Four small radio antennas hang under a satellite's solar panel and look out past its ends. Take as datum the line where the antenna's back plane meets the panel's underside. The antenna is 46 mm square and 6 thick, centred 27 mm below the panel, with clearance holes for M2 x 8 screws on a 34 mm square; a plug 9 mm across sticks out of its back at the centre. The panel offers two M3 threads 24 mm apart, 18 mm behind the datum. Some 57 mm below the panel the body begins. The antenna weighs 30 g, but a hand may lean on its lower edge with 50 N during assembly. Forty-eight are needed a year.

At launch 30 g is no load; the hand decides. A bare angle of 2 mm sheet would give way by 50 x 48³ / (3 x 69,000 x 31) = 0.9 mm in its face, and by 50 x 48² x 18 / (69,000 x 31) = 1.0 mm more as its foot bends ahead of the screws: nearly 2 mm. So I brace foot and face with a web on each side, and mill it all from 6061.

Every wall is 2 mm. That gives the M2 screws five turns of thread, just what their 8 mm leave behind the antenna. The face is 46 wide and 50 high, which clears the body by 7 mm, and has an 11 mm hole for the plug. The foot is 36 mm deep with two 3.4 holes. The room between the webs is open below, so a key reaches the foot's screws and the cable gets out.

The webs taper and have a three-cornered window each. Corner radii of 5.2 and 4.2 mm let 10 and 8 mm cutters through. Hands will meet the edges, so the piece is tumbled before anodising.

The part in FreeCAD (millimetres):

```python
"""Command bracket."""

import FreeCAD as App
import Part
from FreeCAD import Vector

CLEAR = {2: 2.4, 2.5: 2.9, 3: 3.4, 4: 4.5, 5: 5.5, 6: 6.6}  # clearance holes
COMMAND = 46
COMMAND_DROP = 27
COMMAND_FOOT, COMMAND_WALL, COMMAND_CORNER, COMMAND_SCREW = 36, 2, 4.2, (18, 12)


def corners(length, width):
    return [(i * length / 2, j * width / 2) for i in (-1, 1) for j in (-1, 1)]


def holes(part, points, normal, d, depth):
    """Holes that go into the part from a plane whose normal points out of it."""
    return part.cut([Part.makeCylinder(d / 2, depth, p, -normal) for p in points])


def prism(points):
    """An XZ profile extruded over the full width of the bracket."""
    outline = [Vector(x, -COMMAND / 2, z) for x, z in points]
    face = Part.Face(Part.makePolygon(outline + outline[:1]))
    return face.extrude(Vector(0, COMMAND, 0))


COMMAND_BOLTS = corners(COMMAND - 12, COMMAND - 12)


def make_command_bracket():
    """A foot and a face, braced by two open webs."""
    wall, depth = COMMAND_WALL, COMMAND_DROP + COMMAND / 2
    part = prism([(0, 0), (0, -depth), (2 * wall, -depth), (COMMAND_FOOT, -2 * wall), (COMMAND_FOOT, 0)])

    window = prism([(5, -7), (5, 8 - depth), (COMMAND_FOOT - 6, -7)])
    window = window.makeFillet(5.2, [e for e in window.Edges if e.BoundBox.YLength > 1])
    part = part.cut(window)

    width = COMMAND - 2 * wall
    cavity = Part.makeBox(COMMAND_FOOT, width, 2 * depth, Vector(wall, -width / 2, -wall - 2 * depth))
    cavity = cavity.makeFillet(COMMAND_CORNER, [e for e in cavity.Edges if e.BoundBox.XLength > 1])
    part = part.cut(cavity)

    x, y = COMMAND_SCREW
    part = holes(part, [Vector(x, k * y, 0) for k in (-1, 1)], Vector(0, 0, 1), CLEAR[3], wall)
    part = holes(part, [Vector(wall, y, z - COMMAND_DROP) for y, z in COMMAND_BOLTS], Vector(1, 0, 0), 2, wall)
    part = holes(part, [Vector(wall, 0, -COMMAND_DROP)], Vector(1, 0, 0), 11, wall)
    return part.removeSplitter()


result = make_command_bracket()
Part.show(result)
```
